This door closes the cell bay under a toy car. A parent opens it with a screwdriver for each charge; a child must not prise it out.

Datum: a level plane 22 mm below the axles, with x from the bay's mid-length and y from the car's centre line. Depths go inward. The car's floor meets this plane near the catch's slot and slopes to 2 mm outside it at the screw.

- Bay: x ±34, y 14 to 33, with a recess 70 × 19.5 mm and 1.5 mm deep round it.
- A side bay for the plug opens at x ±21.35, from y 7.75, with the same recess depth.
- Slot for a catch: beyond x 34 at y 17.5, 6.8 mm wide, under a 1.4 mm floor, open to x 40.
- Screw: M2.5, necked to 1.8 mm, at (−41, 17), in a round recess of 8.6 mm, 3.8 mm deep. A channel 5.6 mm wide and 1.5 mm deep joins this to the bay's recess. The screw must stay with the door.
- Cell: 18.6 mm across, centred at y 23.5, depth 11.5. Its leads cross at y 15 between x −34 and −15.

Yearly need: 100,000.

A tongue at one end and a screw at the other need only one tool action, and the door swings in tongue first. The tongue is 6 mm wide and 1.2 mm thick, and reaches 3 mm under the car's floor.

The panel is 1.5 mm ABS, injection moulded, and could be bowed out at its long edges. Two ribs 4 mm high stiffen it. They stand at y 14.9 and 32.1, in the corners that the round cell leaves free. The rib on the plug's side starts at x −14, so that the cell's leads can cross.

At the screw, an 8 mm ear fills the round recess. Its hole is 2.2 mm: the M2.5 thread is driven through once, and then the 1.8 mm neck turns freely and the screw cannot fall out. A side lobe covers the plug bay, and three shallow grooves give a fingertip grip.

The part in CadQuery (millimetres):

```python
"""Battery door. Z points up and its origin lies 22 mm above the brief's datum plane, so the outer face is at z = -22."""

import math
import cadquery as cq

RIB = 1.2
RIB_DRAFT = 0.6
WELL_D = 5.6
WELL_BOSS_D = 8.2
DOOR_HOLE = 2.2
HULL_BOTTOM = 22
BAY, DOOR_SCREW = (34, 14, 33, 17.5), (-41, 17)                                         # half length, from y, to y, tongue
DOOR_T, DOOR_EAR, EAR_T, LEDGE, TONGUE_W, TONGUE_L, DOOR_RIB = 1.5, 3.8, 1.4, 1, 6, 3, 4
PLUG_BAY = (-21.1, 21.1)


def tan(a):
    return math.tan(math.radians(a))


def post(x, y, tip, root, d):
    """A boss or cored hole along Z: d at its tip, growing toward its root."""
    high = abs(root - tip)
    return cq.Workplane(obj=cq.Solid.makeCone(
        d / 2, d / 2 + high * tan(RIB_DRAFT), high, cq.Vector(x, y, tip), cq.Vector(0, 0, root - tip)
    ))


def rib(x0, x1, y0, y1, tip, root, draft=RIB_DRAFT):
    """A flat-sided pad or pocket along Z: the outline at its tip, growing toward its root."""
    by = abs(root - tip) * tan(draft)
    return (
        cq.Workplane("XY", origin=((x0 + x1) / 2, (y0 + y1) / 2, root))
        .rect(x1 - x0 + 2 * by, y1 - y0 + 2 * by)
        .extrude(tip - root, taper=draft)
    )


(half, y0, y1, tongue), (x, y) = BAY, DOOR_SCREW
floor = -HULL_BOTTOM
seat, ear = floor + DOOR_T, floor + DOOR_EAR
mid, end = (y0 + y1) / 2, half + LEDGE - 0.2
ribs = [(-14, y0 + 0.9), (1 - half, y1 - 0.9)]      # the cell's leads cross ahead of the short one

# an ear for the screw at one end, a tongue at the other
lid = (
    rib(-end, end, y0 - 0.05, y1 + 0.05, floor, seat)
    .union(post(x, y, ear, floor, WELL_BOSS_D - 0.2))
    .union(rib(x, -half + 1, y - 2.6, y + 2.6, floor, seat))
    .union(rib(*PLUG_BAY, y0 - 6.05, y0 + 1, floor, seat))
    .union(rib(half - 3, half + LEDGE + TONGUE_L, tongue - TONGUE_W / 2, tongue + TONGUE_W / 2, seat + RIB, seat, 0))
)

# ribs (from x, at y) that keep it from being sprung out
for start, at in ribs:
    lid = lid.union(rib(start, half - 2, at - RIB / 2, at + RIB / 2, seat + DOOR_RIB, seat))

lid = lid.cut(cq.Workplane("XY", origin=(x, y, floor)).circle(DOOR_HOLE / 2).extrude(HULL_BOTTOM))
lid = lid.cut(post(x, y, ear - EAR_T, floor - 1, WELL_D))

for at in (-half + 5, -half + 8, -half + 11):      # grip
    lid = lid.cut(rib(at, at + 1.2, mid - 5, mid + 5, floor + 0.4, floor - 1))

result = lid
```
